Design the shaft that carries the driven bevel gear of a right-angle gearbox and passes its torque to a small sun gear. Positions run from the shaft's rear end.
- Bearings: 12 x 32 x 10 mm, at 0 to 10 mm and at 49.5 to 59.5 mm. Their inner rings need abutments of 17 mm.
- Bevel gear: 14 H6 bore, from 37.5 to 44.5 mm, thrust forward. It is fitted from the front.
- A loose spacer, 12.05 mm bore and 5 mm long, stands between gear and front bearing and must bear on the gear.
- The driving gear's axis crosses this one at 26.5 mm, and its teeth come within 9.3 mm of this axis.
- The sun has an 8.03 mm shank, 12 mm long, and seats on the shaft's end at 68.5 mm.
- 3.8 Nm and 303 N at the teeth, up to 6,000 rpm, in grease; 1,500 a year.

Torsion is low, about 17 MPa. The sun's shank, 0.03 mm tight, strains the wall round it to 0.03 x 210,000 / 16 x 1.44 = 570 MPa, so the steel is tempered 42CrMo4. The shaft is turned from both ends, and its three seats are ground in one holding to run true.

The 17 mm body between 10 and 37.5 mm is the shoulder for both the rear bearing and the gear. It clears the driving gear's teeth by 0.8 mm.

From there the diameters only step down toward the front, to 14.03 mm for the gear and 12.01 mm for the bearing, so everything but the rear bearing goes on from that end. The gear seat stops 0.3 mm short of the gear's face, which lets the spacer bear on the gear and not on the shaft.

A groove at 59.4 mm takes a circlip for the front bearing. The sun's hole is reamed to 8 mm and is 13.5 mm deep, so the shank never reaches its floor.

The part in FreeCAD (millimetres):

```python
"""Bevel shaft."""

import FreeCAD as App
import Part
from FreeCAD import Vector
from math import radians, tan

FRAME = 60
LEAD_IN = 0.5
EDGE = 0.3
PRESS = 0.03  # interference of ground seats
BEARING_FIT = 0.01  # m5 journals
RELIEF, RELIEF_DEPTH = 1, 0.2  # run-out for the grinding wheel


class B6201:
    bore, width = 12, 10


class CLIP_12:  # DIN 471
    groove, thick, width = 11.5, 1, 1.1


BEVEL_BORE = 14
BEVEL_FRONT_AT = 11
BEVEL_HUB_AT = 18
SUN_SHANK_D = 8
SUN_HOLE = 13.5
REAR_BEARING_AT, FRONT_BEARING_AT = -26.5, 23
BEVEL_SHAFT_BODY_D, BEVEL_SHAFT_END_AT = 17, 42  # the body and the gear spacer are the abutments of a 6201
SHAFT_CLIP_AT = FRONT_BEARING_AT + B6201.width
SHAFT_GROOVE_AT = SHAFT_CLIP_AT + CLIP_12.thick - CLIP_12.width
BEVEL_SHAFT = BEVEL_SHAFT_END_AT - REAR_BEARING_AT


def half_section(corners):
    """The half section of a round piece, from (diameter, z) corners."""
    points = [Vector(d / 2, 0, z) for d, z in corners]
    return Part.Face(Part.makePolygon(points + points[:1]))


def revolved(section):
    return section.revolve(Vector(0, 0, 0), Vector(0, 0, 1), 360)


def ring_section(outside, bore, length, start=0):
    return half_section([(bore, start), (outside, start), (outside, start + length), (bore, start + length)])


def lead_in(diameter, z, way, edge=LEAD_IN):
    """The chamfer at which a diameter begins (way 1) or ends (way -1)."""
    return [(diameter - 2 * edge, z), (diameter, z + way * edge)][::way]


def rod_corners(diameter, length, edge=EDGE, start=0):
    """A diameter with both ends chamfered."""
    return lead_in(diameter, start, 1, edge) + lead_in(diameter, start + length, -1, edge)


def solid_section(outside):
    return half_section([(0, outside[0][1]), *outside, (0, outside[-1][1])])


def groove_section(diameter, start, width):
    return ring_section(FRAME, diameter, width, start)


def relief(diameter, start):
    return diameter - 2 * RELIEF_DEPTH, start, RELIEF


def drill_point(diameter):
    """The length of a 140 degree point."""
    return diameter / 2 * tan(radians(20))


def drilled_hole(diameter, depth, edge=EDGE):
    """A hole down from z = 0, with a chamfered mouth."""
    corners = [(0, 0), (diameter + 2 * edge, 0), (diameter, -edge), (diameter, -depth), (0, -depth - drill_point(diameter))]
    return revolved(half_section(corners))


def bevel_shaft_outside():
    """Rear journal, body, gear seat and front journal; the seat ends short of the gear's hub, on which the spacer bears."""
    journal, seat = B6201.bore + BEARING_FIT, BEVEL_BORE + PRESS
    gear, front = BEVEL_FRONT_AT - REAR_BEARING_AT, BEVEL_HUB_AT - EDGE - REAR_BEARING_AT
    return [*lead_in(journal, 0, 1), (journal, B6201.width), *rod_corners(BEVEL_SHAFT_BODY_D, gear - B6201.width, start=B6201.width),
            (seat, gear), *lead_in(seat, front, -1, EDGE), (journal, front), *lead_in(journal, BEVEL_SHAFT, -1)]


BEVEL_SHAFT_GROOVES = [relief(B6201.bore, B6201.width - RELIEF), relief(BEVEL_BORE, BEVEL_FRONT_AT - REAR_BEARING_AT),
                       relief(B6201.bore, BEVEL_HUB_AT - EDGE - REAR_BEARING_AT), (CLIP_12.groove, SHAFT_GROOVE_AT - REAR_BEARING_AT, CLIP_12.width)]

shaft = revolved(solid_section(bevel_shaft_outside()))
for groove in BEVEL_SHAFT_GROOVES:
    shaft = shaft.cut(revolved(groove_section(*groove)))
shaft = shaft.cut(drilled_hole(SUN_SHANK_D, SUN_HOLE).translated(Vector(0, 0, BEVEL_SHAFT)))

result = shaft.removeSplitter()
Part.show(result)
```
